- Closes the underside of a 34.5 mm wall-mounted cube with R5.5 edges, and carries its cell and chassis. Datum: cube axis on the wall, z up, x toward the button. Underside at z = 3.
- Shell: meets at z = 5.7; 31.55 mm square inside.
- Cell: 20 x 28 x 9 mm, long along y, its long edges rounded R2.7 and its +y end R1.1, centred (-1.5, -0.1), on a 15.8 x 20 x 0.5 cushion under z = 4.7. Its 3 mm head is at -y, 3.6 mm thick at the cell's mid-height.
- Chassis: 1.7 x 6 screws at (-13.6, -11.9) through 1 mm from z = 14.6, and (12.3, ±13.6) through 2 mm from z = 9.5; 1.3 mm peg at (-13.7, 11), z = 14.6. Its front wall hangs down to z = 4.4 at x = 8.8 to 10.3.
- Guide plate: dips to z = 5.8 at x = 12.7 to 14.2, y = -11.5 to 9.9, its lower -y corner chamfered 1.8 mm.
- Wall plate: groove along x, 12.2 mm neck, 13.9 at the floor, 30° flanks, floor z = 1.5, closed at x = 10.8; detent ridges 1.6 x 0.5 at x = 0, |y| = 10.2 to 12.
- Load: 26 N off the wall at x = 24.
- Dry rooms; 50,000 a year.

The push tips the cube about its rear edge: 26 × 35.75 / 22.5 = 41 N lifts the front of the wall joint. A dovetail moulded on the underside takes it, 21.5 mm long with a 12 mm neck. Its 30° flanks reach 0.87 mm out a side, and are flat enough not to wedge in the groove. Both ends taper alike, so the cube seats either way round.

The piece is ABS, injection moulded and parted at the seam. A slide from each side forms the dovetail's flank and the detent's notch.

Inside, a 1.5 mm high lip pilots the shell, and is open at the front for the guide plate. Four posts rise to the chassis; three are cored for thread-forming screws, the fourth takes the peg. Two pairs of sloping ribs centre the pouch and its cushion, and a low rib stands before the cell's shoulder. The floor is 1.2 mm thick, which puts the cushioned cell at its height.

The model, in build123d:

```python
"""Base."""

import math
from build123d import *

BODY = 34.5
EDGE_R = 5.5
WALL = 1.5
DRAFT = 0.5  # degrees, on the cube's sides
SLOPE = math.tan(math.radians(DRAFT))
POST_SLOPE = math.tan(math.radians(0.75))  # draft of posts and core pins
PLAY = 0.1  # a side, between mouldings
LEAD_IN = 0.3
BOTTOM = 3  # the cube stands on its plate and pad
WAIST = BOTTOM + EDGE_R  # the cube's widest line
SEAM = 5.7  # shell on base: as low in the bottom rounding as a core can be drawn
FLOOR = BOTTOM + 1.2
LIP_T, LIP_H, DISH_R, DISH_CORNER, LIP_GAP = 1.2, 1.5, 2.6, 3, 22.6
DOVETAIL_NECK, DOVETAIL_H, DOVETAIL_L, DOVETAIL_LAND = 12, 1.4, 21.5, (0.5, 0.4)  # lands at tip and neck; alike at both ends, so the cube seats either way round
DOVETAIL_ANGLE = 30  # flanks so flat neither spread the plate's lips nor wedge in them
FLARE = (1.5, 0.6)  # lead-in at the dovetail's ends and the groove's mouth: long, a side
PLATE = 24
FINGER_W = 1.8
DETENT_L, DETENT_H = 1.6, 0.5
DETENT_HOLD = 50
CELL_W = 20
CELL_L = 28
CELL_HEAD = 3
CELL_AT = (-1.5, -0.1)
CUSHION = (15.8, 20)
CRADLE_Y, CRADLE_H, CRADLE_T, CELL_PLAY = (-6, 7), 1.6, 1, 0.15  # sloping ribs that centre the pouch and its cushion
DECK_Z = (14.6, 15.6)  # leaves the cell a tenth of its thickness to swell
REAR_SCREW, REST = (-13.6, -11.9), (-13.7, 11)
FRONT_SCREWS = [(12.3, -13.6), (12.3, 13.6)]  # one on each side of the push, so that it doesn't twist the chassis: 19 N each at the full 26 N
LUG_Z = (9.5, 11.5)
BOSS_D = 3.6
PEG_HOLE = 1.4
CASE_SCREW = (1.7, 6, 3.2, 1.4)
CASE_PILOT = 1.35
TIP_ROOM = 0.6
UP = (Align.CENTER, Align.CENTER, Align.MIN)


def middle(span):
    return (span[0] + span[1]) / 2


def length(span):
    return span[1] - span[0]


def about(centre, width):
    return centre - width / 2, centre + width / 2


def block(xs, ys, zs, mode=Mode.ADD):
    """A box of the open part, by its three spans."""
    with Locations((middle(xs), middle(ys), middle(zs))):
        Box(length(xs), length(ys), length(zs), mode=mode)


def drafted_post(at, d, zs, mode=Mode.ADD):
    """A round post or core pin that is d across at zs[0] and narrows toward zs[1]."""
    ends = [d / 2, d / 2 - POST_SLOPE * abs(length(zs))]
    with Locations((*at, min(zs))):
        Cone(*(ends if zs[1] > zs[0] else ends[::-1]), abs(length(zs)), align=UP, mode=mode)


def pilot_hole(d, depth):
    """A cored screw hole with its lead-in, at the open locations."""
    CounterSinkHole(d / 2, d / 2 + LEAD_IN / 2, depth, counter_sink_angle=60)


def inner_half(z):
    """Half the width of the room in the shell at that height."""
    return BODY / 2 - WALL - SLOPE * (z - WAIST)


def skin():
    """The cube's outside."""
    with BuildPart() as cube:
        with BuildSketch(Plane.XY.offset(BOTTOM)):
            Rectangle(*[BODY + 2 * SLOPE * EDGE_R] * 2)
        extrude(amount=BODY, taper=DRAFT)
        fillet(cube.edges(), EDGE_R)
    return cube.part


DOVETAIL_UNDER = BOTTOM - DOVETAIL_H
FLANK_Z = (DOVETAIL_UNDER + DOVETAIL_LAND[0], BOTTOM - DOVETAIL_LAND[1])
DOVETAIL_W = DOVETAIL_NECK + 2 * length(FLANK_Z) / math.tan(math.radians(DOVETAIL_ANGLE))
DETENT_Y = (PLATE / 2 - FINGER_W, PLATE / 2)


def dovetail_section(x, grow, under=DOVETAIL_UNDER):
    """The dovetail or its groove at x: wider by grow a side, and reaching down to under."""
    neck, tip = DOVETAIL_NECK / 2 + grow, DOVETAIL_W / 2 + grow
    side = [(tip, under), (tip, FLANK_Z[0]), (neck, FLANK_Z[1]), (neck, BOTTOM)]
    with BuildSketch(Plane.YZ.offset(x), mode=Mode.PRIVATE) as section:
        Polygon(*side, *[(-y, z) for y, z in reversed(side)], align=None)
    return section.sketch


def detent_profile(lead, grow=0.0):
    """The detent's ridge or its notch, seen along y."""
    half, high = DETENT_L / 2 + grow, DETENT_H + grow
    run = lambda angle: high / math.tan(math.radians(angle))
    return [(-half, BOTTOM), (half, BOTTOM), (half - run(DETENT_HOLD), BOTTOM + high), (run(lead) - half, BOTTOM + high)]


LIP_OUT = inner_half(SEAM) - PLAY

lip_top, dish, pilot = SEAM + LIP_H, 2 * (LIP_OUT - LIP_T), CASE_SCREW[1] + TIP_ROOM
with BuildPart() as hollow:
    with BuildSketch(Plane.XY.offset(FLOOR)):
        RectangleRounded(dish, dish, DISH_CORNER)
    extrude(amount=lip_top)
    fillet(hollow.edges().group_by(Axis.Z)[0], DISH_R)
with BuildPart() as base:
    add(skin())
    split(bisect_by=Plane.XY.offset(SEAM), keep=Keep.BOTTOM)
    # the lip that pilots the shell, open at the front to let the guide plate in
    with BuildSketch(Plane.XY.offset(SEAM)):
        RectangleRounded(2 * LIP_OUT, 2 * LIP_OUT, EDGE_R - WALL - PLAY)
    extrude(amount=LIP_H)
    chamfer(base.edges().group_by(Axis.Z)[-1], LEAD_IN)
    add(hollow.part, mode=Mode.SUBTRACT)
    block((0, BODY), about(0, LIP_GAP), (SEAM, lip_top), mode=Mode.SUBTRACT)
    # posts for the chassis: three take screws, the fourth a peg
    for at, top in ((REAR_SCREW, DECK_Z[0]), (REST, DECK_Z[0]), *[(at, LUG_Z[0]) for at in FRONT_SCREWS]):
        with Locations((*at, FLOOR)):
            Cylinder(BOSS_D / 2, lip_top + PLAY - FLOOR, align=UP)
        drafted_post(at, BOSS_D, (lip_top + PLAY, top))
    add(skin(), mode=Mode.INTERSECT)
    drafted_post(REST, PEG_HOLE, (DECK_Z[0], SEAM), mode=Mode.SUBTRACT)
    for at, zs in ((REAR_SCREW, DECK_Z), *[(at, LUG_Z) for at in FRONT_SCREWS]):
        with Locations((*at, zs[0])):
            pilot_hole(CASE_PILOT, pilot - length(zs))
    drafted_post(REAR_SCREW, CASE_PILOT, (DECK_Z[1] - pilot, SEAM), mode=Mode.SUBTRACT)  # cored on down to the wall
    # the cell's cradle: slopes under its flanks, and a rib before its shoulder
    foot, brim, top = CUSHION[0] / 2 + CELL_PLAY, CELL_W / 2 + CELL_PLAY, FLOOR + CRADLE_H
    with BuildSketch(*[Plane.XZ.shift_origin((CELL_AT[0], 0, 0)).offset(-y) for y in CRADLE_Y]):
        Polygon((foot, FLOOR), (brim, FLOOR), (brim, top), (foot + CRADLE_H, top), align=None)
        mirror(about=Plane.YZ)
    extrude(amount=CRADLE_T / 2, both=True)
    shoulder = CELL_AT[1] - CELL_L / 2 + CELL_HEAD - CELL_PLAY
    block(about(CELL_AT[0], CUSHION[0]), (shoulder - CRADLE_T, shoulder), (FLOOR, top))
    # the dovetail, tapered at both ends
    end, taper = DOVETAIL_L / 2, DOVETAIL_L / 2 - FLARE[0]
    loft([dovetail_section(x, grow) for x, grow in ((-end, -FLARE[1]), (-taper, 0), (taper, 0), (end, -FLARE[1]))], ruled=True)
    # notches for the plate's detents run out into the rounding
    with BuildSketch(*[Plane.XZ.offset(y) for y in about(0, BODY)]):
        Polygon(*detent_profile(DETENT_HOLD, PLAY / 2), align=None)
    extrude(amount=BODY / 2 - DETENT_Y[0] + 2 * PLAY, both=True, mode=Mode.SUBTRACT)

result = base.part
```
